- Job: a double socket under a drone's belly. Two landing legs plug in from opposite ends and come out by hand.
- Datum: the rail's middle.
- Legs: 14 mm wide, 8 mm deep, corners of 0.8 mm radius. They stop 1.5 mm from the middle, against a 3 mm pin.
- Each leg is retained by an M3 thumb screw from below, 14 mm from the middle.
- The belly above is flat thin sheet, stiffened by ribs that cross 48 mm either side of the middle.
- Two straps hold the rail up, 24 mm either side, with openings 16.4 mm wide and 10 mm high. They are glued to it.
- Landing: 86 N upward on each leg, 276 mm from the middle.
- Wet grass and grit. 600 a year.

Both legs push up at once and hand their moments to the rail, which sees the most in its middle: 86 × 228 mm = 19.6 N m. A closed box carries it from one leg to the other, and the thin belly takes only the upward push. The rail is 100 mm long, so its ends lie under the ribs.

Box tube of 16 × 10 × 0.8 mm gives a 14.4 × 8.4 mm bore: 0.2 mm of play round the leg. The straps leave 0.2 mm either side of the tube for the glue, which also keeps it from sliding when a leg is pulled out. At the pin's holes the stress is 19,600 / 104 mm³ = about 190 MPa, so I choose 7075-T6. This isn't a stock section in 7075: a mill must draw it to order, with a die to pay for. Each rail is then a sawn length. It is anodised against wet and wear.

Both mouths are chamfered by 0.4 mm to guide the legs in. The pin's hole is 0.03 mm under size, for a press fit. The two 3.4 mm holes for the thumb screws pierce only the lower wall.

The model, in build123d:

```python
"""Leg rail."""

import functools
from build123d import *

M3_CLEAR = 3.4
KEY_PRESS = 0.03
LOCK_X = 14
RAIL_L, RAIL_W, RAIL_H, RAIL_WALL, RAIL_MOUTH, STOP_D = 100, 16, 10, 0.8, 0.4, 3  # a box tube whose ends lie under two ribs
HANGING = (Align.CENTER, Align.CENTER, Align.MAX)


@functools.cache
def make_leg_rail():
    """Two legs slide in from its ends to a pin in the middle. Their moments meet in the tube, and neither lock nor belly feels them."""
    with BuildPart() as rail:
        with BuildSketch(Plane.YZ):
            RectangleRounded(RAIL_W, RAIL_H, RAIL_WALL)
            Rectangle(RAIL_W - 2 * RAIL_WALL, RAIL_H - 2 * RAIL_WALL, mode=Mode.SUBTRACT)
        extrude(amount=RAIL_L / 2, both=True)
        chamfer([edge for end in (0, -1) for edge in rail.faces().sort_by(Axis.X)[end].inner_wires()[0].edges()], RAIL_MOUTH)
        Cylinder((STOP_D - KEY_PRESS) / 2, RAIL_H, mode=Mode.SUBTRACT)
        with GridLocations(2 * LOCK_X, 0, 2, 1):
            Cylinder(M3_CLEAR / 2, RAIL_H, align=HANGING, mode=Mode.SUBTRACT)
    return rail.part


result = make_leg_rail()
```
